A sun lounger's welded side frame needs its left front leg, a vertical post between the ground and the armrest. Heights are from the ground.

- Armrest: 40 x 40 x 2 tube in 6063, coming from behind and rising 1.5 degrees toward the front. Its axis meets the leg's axis at 518 mm, and the corner should look continuous.
- Cross rail: 40 mm high and 30 mm deep, its top tilted 4 degrees to the rear, welded square against the leg's inner face, centred on the leg's axis at 268 mm.
- Foot: a bought ribbed plug for 40 x 40 x 2 square tube, with a head 5 mm thick under the tube.
- Load: 600 N downward, from the rail or the armrest.
- It stands outdoors in rain and sun.
- Quantity: 2,000 a year.

The foot plug and the armrest both call for 40 x 40 x 2 tube, so the leg is cut from that section in 6063-T6. Its inner face is 40 mm wide over the rounded edges, which leaves about 4 mm each side of the tilted rail for the weld.

The lower end is cut square, 5 mm above the ground, where the plug's head fills the gap. From there it is 513 mm to the point where the axes meet. The armrest and leg turn through 91.5 degrees, so the top is mitred at half of that, 45.75 degrees, and the two cut faces match.

Strength doesn't decide the size: 600 N on 304 mm² of metal is 2 MPa. From the rail it acts on the inner face, 20 mm off the leg's axis, and that 12 Nm on a section modulus of 3,670 mm³ adds 3 MPa. The sum is 5 MPa, and 6063-T6 yields at about 65 MPa even beside a weld. The leg is sawn, welded in a jig and powder coated. It needs no drilled holes.

The model, in CadQuery:

```python
"""Front leg. The origin is on its axis at the lower end, 5 mm above the ground; y points to the front."""

import math
import cadquery as cq


def sin(degrees):
    return math.sin(math.radians(degrees))


def cos(degrees):
    return math.cos(math.radians(degrees))


def tan(degrees):
    return math.tan(math.radians(degrees))


POST_W, POST_H, POST_WALL = 40, 40, 2
INNER_R, THIN_WALL = 0.5, 2
REAR_Y, REAR_LEAN, FRONT_Y = 19, 15, 845
ARM_Z, ARM_RISE = 500, 1.5
PLUG_HEAD = 5
PLUG_R = 2
REAR_Z = (POST_H / 2 - PLUG_R) * sin(REAR_LEAN) + PLUG_R * (1 - cos(REAR_LEAN))
ARM_Y = REAR_Y + (ARM_Z - REAR_Z) * tan(REAR_LEAN)
ARM_L = (FRONT_Y - ARM_Y) / cos(ARM_RISE)
FRONT_MITRE = (90 + ARM_RISE) / 2
LENGTH = ARM_Z + ARM_L * sin(ARM_RISE) - PLUG_HEAD

corner = min(POST_WALL, THIN_WALL) + INNER_R
half = POST_H / 2
rise = half * tan(FRONT_MITRE)

bore = (
    cq.Workplane("XY")
    .rect(POST_W - 2 * POST_WALL, POST_H - 2 * POST_WALL)
    .extrude(LENGTH + POST_W)
    .edges("|Z")
    .fillet(max(corner - POST_WALL, 0.1))
)

result = (
    cq.Workplane("YZ", origin=(-POST_W / 2, 0, 0))
    .polyline([(-half, 0), (half, 0), (half, LENGTH + rise), (-half, LENGTH - rise)])
    .close()
    .extrude(POST_W)
    .edges("|Z")
    .fillet(corner)
    .cut(bore)
)
```
